Three floor warning lamps are mounted on the head of a driverless truck's mast. Each needs a bracket in which its beam can be aimed.

- Lamp: a round body 58 mm in diameter and 52 long, weighing 0.2 kg. Two bosses on its sides end 60 mm apart, with an M5 thread in each, on an axis through the body's middle.
- The lamp must turn freely about that axis for aiming, then stay put when its M5 screws are tightened.
- Mounting face: flat steel with two M4 threads 26 mm apart.
- On one of the three, the lamp's cable comes through the face midway between those threads, in a rubber grommet whose neck is 10.4 mm thick.
- The same bracket must serve in all three places.
- Indoor use, 900 a year.

Aiming calls for two legs with a pivot, so the bracket is a U of 2 mm S235, laser-cut, folded twice and powder coated. The legs stand 60 mm apart inside, to match the lamp's bosses. Tightening the M5 screws clamps legs and bosses together, and friction holds the angle.

The pivot is 45 mm from the mounting face. Seen from the side, the lamp's corner swings at √(29² + 26²) = 39 mm, and the base's inner face is 43 away. The lamp's body therefore clears the base at every angle, by 4 mm.

The base is 24 wide, enough for the two M4 screws. The legs widen to 41 toward the lamp and narrow again to a rounded end.

An 11 mm hole in the middle of the base clears the grommet. Two of the three brackets don't need it, but one blank then serves everywhere.

The part in CadQuery (millimetres):

```python
"""Lamp stirrup."""

import cadquery as cq

LAMP_D = 58
LAMP_DROP = 45
STIRRUP_T, STIRRUP_W, STIRRUP_FLARE, STIRRUP_SCREWS = 2, 24, 42, 26
LAMP_HOLE = 10
CLEAR = {3: 3.4, 4: 4.5, 5: 5.5, 6: 6.6, 8: 9, 10: 11}


def both_halves(half):
    """The corners of a symmetric outline from those of its right half."""
    return [*half, *[(-x, y) for x, y in reversed(half)]]


half = LAMP_D / 2 + 1 + STIRRUP_T

# the bent strip: a U with rounded folds
inside = (
    cq.Workplane("XY", origin=(0, 0, STIRRUP_T))
    .box(2 * (half - STIRRUP_T), STIRRUP_FLARE + 2, LAMP_DROP + 9, centered=(True, True, False))
    .edges("|Y and <Z")
    .fillet(STIRRUP_T)
)
stirrup = (
    cq.Workplane("XY")
    .box(2 * half, STIRRUP_FLARE, LAMP_DROP + 9, centered=(True, True, False))
    .edges("|Y and <Z")
    .fillet(2 * STIRRUP_T)
    .cut(inside)
)

# the legs widen toward the lamp
legs = (
    cq.Workplane("YZ", origin=(-half, 0, 0))
    .polyline(
        both_halves(
            [
                (STIRRUP_W / 2, -1),
                (STIRRUP_W / 2, 8),
                (STIRRUP_FLARE / 2, LAMP_DROP - 10),
                (STIRRUP_W / 2, LAMP_DROP + 8),
            ]
        )
    )
    .close()
    .extrude(2 * half)
    .edges("|X")
    .filter(lambda e: e.Center().z > LAMP_DROP / 2)
    .fillet(8)
)
stirrup = stirrup.intersect(legs)

pivot = (
    cq.Workplane("YZ", origin=(-half, 0, LAMP_DROP))
    .circle(CLEAR[5] / 2)
    .extrude(2 * half)
)
screws = (
    cq.Workplane("XY")
    .rarray(STIRRUP_SCREWS, 1, 2, 1)
    .circle(CLEAR[4] / 2)
    .extrude(STIRRUP_T)
)
grommet = cq.Workplane("XY").circle((LAMP_HOLE + 1) / 2).extrude(STIRRUP_T)  # clears the grommet

result = stirrup.cut(pivot).cut(screws).cut(grommet)
```
